A steering actuator's rod end has to stand off the underside of an aluminium hanger, in sea water. From that face, which is 20 mm wide and has an M6 thread 16 mm deep, the centre of the rod end's ball lies 11 mm down. The ball is 12.7 mm in diameter and 9 mm wide between its flats, with a 6 mm bore; the eye round it is 20 mm across and 6.75 mm wide, and tilts by a degree or two. One M6 screw passes through ball and spacer into the hanger. The actuator pushes and pulls with up to 1,150 N along the hanger's face. Five a year.

Half the ball's width leaves 6.5 mm between ball and hanger, and that is the post's length. The push acts 11 mm from the face and tries to tip the post with 13 N m. A foot 18 mm across, nearly the hanger's full width, brings the prying force on the screw down to 12.7 / 0.009 = 1.4 kN, which an M6 screw's clamping covers.

The other end can be small. The ball's flat is only 9 mm across, so the post narrows to 9 mm over its last 2 mm. At full width it would stand 1.1 mm off the eye, and two degrees of tilt take 0.3 mm of that; narrowed, it lets the eye tilt further without touching. A cone joins the two above a 3 mm thick foot.

It is turned from 316 bar, the same steel as the screw and the rod end, with a 6.2 mm bore.

CAD program (FreeCAD, mm):

```python
"""Pitch post. z runs down from the hanger's face to the ball. LEVER and HANGER_FOOT are the depths of the ball's centre and of that face below the thruster's axis."""

import FreeCAD as App
import Part
from FreeCAD import Vector

HANGER_T = 20
HANGER_FOOT = 40
LEVER = 51
EYE_W = 9


def turned(outside, inside):
    """The half section of a turned piece. outside, inside: (r, z) with z rising."""
    corners = [Vector(r, 0, z) for r, z in [*outside, *inside[::-1]]]
    return Part.Face(Part.makePolygon(corners + corners[:1]))


POST_L = {"yaw": LEVER - EYE_W / 2 - HANGER_T / 2, "pitch": LEVER - EYE_W / 2 - HANGER_FOOT}
POST_FOOT, POST_RELIEF = {"yaw": (44, 8), "pitch": (18, 3)}, (36, 0.5)  # diameter, height


def post_profiles(axis):
    """Narrows to the flat of the rod end's ball, so that the eye can tilt freely. The relief is only for the other actuator's longer post (yaw); this one stands on its whole foot."""
    length, (foot, height), (relief, depth) = POST_L[axis], POST_FOOT[axis], POST_RELIEF
    under = [(relief / 2, 0), (relief / 2, depth), (3.1, depth)] if foot > relief else [(3.1, 0)]
    return [(foot / 2, 0), (foot / 2, height), (4.5, length - 2), (4.5, length)], [*under, (3.1, length)]


axis = "pitch"

post = turned(*post_profiles(axis)).revolve(Vector(0, 0, 0), Vector(0, 0, 1), 360)

result = post
Part.show(result)
```
